- Air under this piston opens a vacuum valve; a spring inside it shuts the valve again.
- Datum: the stem's lower end, z = 0, valve shut. Travel is 16 mm upwards.
- The valve disc bears on the lower end and has an M6 stud 9 mm long.
- The stem runs through a 22 mm bellows bore up to z = 30, a 20 mm bush from z = 34.6 to 49.6, and an O-ring in a 24.3 mm groove at z = 50.6 to 53.9.
- The cylinder's floor ends at z = 55.1 and must not be touched when shut. Bore 39.5 mm; its roof at z = 85.6 stops the travel.
- Spring: 16.7 mm outside, from z = 9 up through the crown into a 17.5 mm pocket in the roof, which ends at z = 87.6; 165 N shut, 222 N open.
- To carry: O-ring 34.5 × 2.5, guide strip 2.5 wide and 1.5 thick, magnet ring 38.8 × 33.5 × 2.5.
- Air up to 6 bar, 547 N.
- 250,000 cycles at 0 to 100 °C; 2,000 a year.

The spring needs 78.6 mm, 76.6 mm of it below the roof, so the stem has to be hollow. Piston and stem are turned in one piece from 6061-T6, which keeps them on one axis, then hard anodised and polished to run in the bush and seal.

A 17.5 mm pocket guides the spring down to z = 9. The 9 mm below is tapped M6 for the stud. The stem's wall is then 1.22 mm, and 547 N over its 72 mm² is under 8 MPa.

The head starts at z = 56.1, 1 mm above the floor, so the valve's seat takes the spring force. It ends at z = 69.6 and meets the roof after 16 mm.

The head is 39 mm wide, 0.25 mm clear of the bore all round. The guide strip stands out to 39.4 mm and touches first. The seal groove leaves 2.2 mm for 2.5 mm cord, a 12% squeeze for sliding. The magnet sits in a third groove. A 1.5 mm taper at the stem's end leads it through the O-ring.

CAD program (OpenSCAD, mm):

```openscad
// Piston.

$fn = 96;

eps = 0.01;

EDGE = 0.3;
LEAD_H = 1.5;  // lead-ins for seals and bush
LEAD_W = 0.5;
SEAT_Z = 31;
SEAT_H = 6.5;
STACK_D = 57.5;
BONNET_Z = 70;
BONNET_H = 4;
POPPET_H = 4;
STUD_D = 6;
STUD_L = 9;
RING_FLANGE_H = 1.5;
RECESS_H = 1.4;
BOSS_TOP = 22.5;
GROOVE_W = 3.3;
POCKET_D = 17.5;
PISTON_D = 39;
PISTON_GROOVE_D = 35.1;
PISTON_LAND = 1.25;
PISTON_GAP = 1;
BAND_GROOVE_W = 2.6;
GUIDE_BORE = 36.4;
MAGNET_BORE = 33.5;
STEM_D = 19.94;  // f7 with its coat; it also guides the bellows
BONNET_TOP = BONNET_Z + BONNET_H;
POPPET_Z = SEAT_Z + SEAT_H;
PISTON_Z = POPPET_Z + POPPET_H;
BASE_Z = BONNET_TOP + RING_FLANGE_H - RECESS_H;
STEM_L = BASE_Z + BOSS_TOP + PISTON_GAP - PISTON_Z;
PISTON_GROOVE_Z = STEM_L + PISTON_LAND;
GUIDE_Z = PISTON_GROOVE_Z + GROOVE_W + PISTON_LAND;
MAGNET_Z = GUIDE_Z + BAND_GROOVE_W + PISTON_LAND;
PISTON_L = MAGNET_Z + BAND_GROOVE_W + PISTON_LAND;

// An outside groove down to the diameter root.
module groove(root, w, z) {
    translate([0, 0, z])
        tube(STACK_D, root, w);
}

module tube(d, inside, length) {
    difference() {
        cylinder(d = d, h = length);
        translate([0, 0, -eps])
            cylinder(d = inside, h = length + 2 * eps);
    }
}

// Stem and head, with the lead-in and the chamfered outer rims.
module body() {
    rotate_extrude()
        polygon([
            [0, 0],
            [STEM_D / 2 - LEAD_W, 0],
            [STEM_D / 2, LEAD_H],
            [STEM_D / 2, STEM_L],
            [PISTON_D / 2 - EDGE, STEM_L],
            [PISTON_D / 2, STEM_L + EDGE],
            [PISTON_D / 2, PISTON_L - EDGE],
            [PISTON_D / 2 - EDGE, PISTON_L],
            [0, PISTON_L]
        ]);
}

module piston() {
    difference() {
        body();
        groove(PISTON_GROOVE_D, GROOVE_W, PISTON_GROOVE_Z);
        groove(GUIDE_BORE, BAND_GROOVE_W, GUIDE_Z);
        groove(MAGNET_BORE, BAND_GROOVE_W, MAGNET_Z);

        // pocket with its chamfered mouth
        translate([0, 0, STUD_L])
            cylinder(d = POCKET_D, h = PISTON_L - STUD_L + eps);
        translate([0, 0, PISTON_L - EDGE])
            cylinder(r1 = POCKET_D / 2, r2 = POCKET_D / 2 + EDGE + eps, h = EDGE + eps);

        // M6 for the poppet
        translate([0, 0, -eps])
            cylinder(d = STUD_D, h = STUD_L + 2 * eps);
    }
}

piston();
```
